Design the cover of a small gearbox; it carries the output shaft, which turns a robot vacuum's side brush among hair and dust.

Datum: motor axis at the motor's face, x toward the output, z down, in mm. The case is 26.6 wide with round ends at x 0 and 40.5. Its wall is 1.6; inside the rim, at z 14, runs a step 1 deep and 0.8 wide. The chassis seats are at z 16. Three 2.6 screws clamp cover and case to them, at (20, ±17) and (58, 0).

Two 2 mm gear pins, at x 13.5 and 27, end at z 12.9 and 15.1. Their gears end at z 10 and 13.5. The acetal output shaft at x 40.5 is 6.05 thick at z 14, tapers by 0.55° a side, passes a 10.5 hole in the chassis and meets a felt washer at z 23. It turns at 120 rpm and carries up to 0.08 N m through a gear of 10.5 pitch radius. We need 120,000 a year.

The shaft runs straight in the cover, without a bush, so the cover's material is also the bearing. Acetal runs well on nylon, and I mould the cover in PA6.

0.08 N m at 10.5 mm is 7.6 N, and over a bearing 9 mm long and 6 mm wide that averages 0.14 MPa, below 1 at the edge. The bore tapers with the shaft, so the clearance stays at 0.2 mm from end to end. The bearing stands in a boss that reaches the felt washer.

The plate is 2 mm thick, the distance between rim and chassis seats. Three ears carry it out to the screws. A lip 0.8 mm high and 0.8 mm thick drops into the case's step and makes a lapped joint against hair and lost grease.

Two small bosses inside hold the free ends of the gear pins. They stop 0.15 mm short of the gears, which keeps these in place without pinching them.

CAD program (CadQuery, mm):

```python
"""Brush gear cover. ."""

import math
import cadquery as cq

DRAFT = 1  # degrees
BRUSH_TRAIN = dict(module=0.5, teeth=42, face=3, radius=13.3, wall=1.6, pin=12)
PINION_TEETH = 12
PLATE, GEAR_PIN, GEAR_GAP = 2, 2, 0.5  # case floor and cover, pin, room between gear faces
BRUSH_FACE = 37
BRUSH_EARS = [(20, 17), (20, -17), (58, 0)]
BRUSH_SHAFT = 6
HUB_SPAN = (5, 13)
MIDDLE = dict(d=2.6, head=4.9, high=2.15, pilot=2.1, clear=2.9)


def slope(degrees):
    return math.tan(math.radians(degrees))


def track(a, b, wide, z):
    """A round-ended strip between two centres."""
    angle = math.degrees(math.atan2(b[1] - a[1], b[0] - a[0]))
    return (
        cq.Workplane("XY", origin=((a[0] + b[0]) / 2, (a[1] + b[1]) / 2, z))
        .slot2D(math.dist(a, b) + wide, wide, angle)
    )


def turned(profile, x):
    """An (r, z) profile revolved about the upright axis at x."""
    return (
        cq.Workplane("XZ", origin=(x, 0, 0))
        .polyline(profile)
        .close()
        .revolve(360, (0, 0, 0), (0, 1, 0))
    )


def boss(x, d, z0, z1, draft=DRAFT):
    """Diameter d at z0, narrowing toward z1; a negative draft widens it."""
    return turned([(0, z0), (d / 2, z0), (d / 2 - abs(z1 - z0) * slope(draft), z1), (0, z1)], x)


def bore(x, d, z0, z1, draft, lead):
    """A hole from its mouth at z0 up to z1, with a lead-in chamfer."""
    return turned(
        [
            (0, z0),
            (d / 2 + lead, z0),
            (d / 2, z0 + lead),
            (d / 2 - (z1 - z0) * slope(draft), z1),
            (0, z1),
        ],
        x,
    )


def centres(train):
    return train["module"] * (PINION_TEETH + train["teeth"]) / 2


def level(train, k):
    """Height of the k-th wheel's first face over the motor's face."""
    return PLATE + 1 + k * (train["face"] + GEAR_GAP)


def depth(train):
    """From the motor's face to the cover."""
    return level(train, 2) + train["face"] + 1


def step_long(train):
    return 2 * train["face"] + 1


def pin_span(train, k):
    """Where the k-th gear pin starts and ends; it is borne at both ends, and shut in between case and cover."""
    start = 0.9 if k == 0 else depth(train) + PLATE - 0.9 - train["pin"]
    return start, start + train["pin"]


def gear_lid(train, ears, screw):
    """The gearbox's cover, with a lip that laps the joint."""
    top = depth(train)
    last = 3 * centres(train)
    lid = track((0, 0), (last, 0), 2 * train["radius"], top).extrude(PLATE)
    for x, y in ears:
        if abs(y) > train["radius"] or x > last:
            lid = lid.union(track((min(x, last), 0), (x, y), screw["head"] + 2, top).extrude(PLATE))

    outer = 2 * (train["radius"] - train["wall"] / 2 - 0.1)
    inner = 2 * (train["radius"] - train["wall"] - 0.1)
    lip = (
        cq.Workplane("XY", origin=(last / 2, 0, top))
        .slot2D(last + outer, outer)
        .slot2D(last + inner, inner)
        .extrude(-0.8)
    )
    lid = lid.union(lip)

    for k in range(2):
        x = (k + 1) * centres(train)
        tip = level(train, k) + step_long(train) + 0.15
        lid = lid.union(boss(x, 4.4, tip, top + 0.5, -DRAFT))
        lid = lid.cut(bore(x, GEAR_PIN + 0.12, tip, pin_span(train, k)[1] + 0.05, 0.6, 0.3))

    holes = cq.Workplane("XY", origin=(0, 0, top)).pushPoints(ears).circle(screw["clear"] / 2).extrude(PLATE)
    return lid.cut(holes)


top, end = depth(BRUSH_TRAIN), BRUSH_FACE - HUB_SPAN[1] - 1
hub = 3 * centres(BRUSH_TRAIN)
cover = (
    gear_lid(BRUSH_TRAIN, BRUSH_EARS, MIDDLE)
    .union(boss(hub, BRUSH_SHAFT + 4.2, top + PLATE, end))
    .cut(bore(hub, BRUSH_SHAFT + 0.25, top, end, 0.55, 0.4))
)

result = cover
```
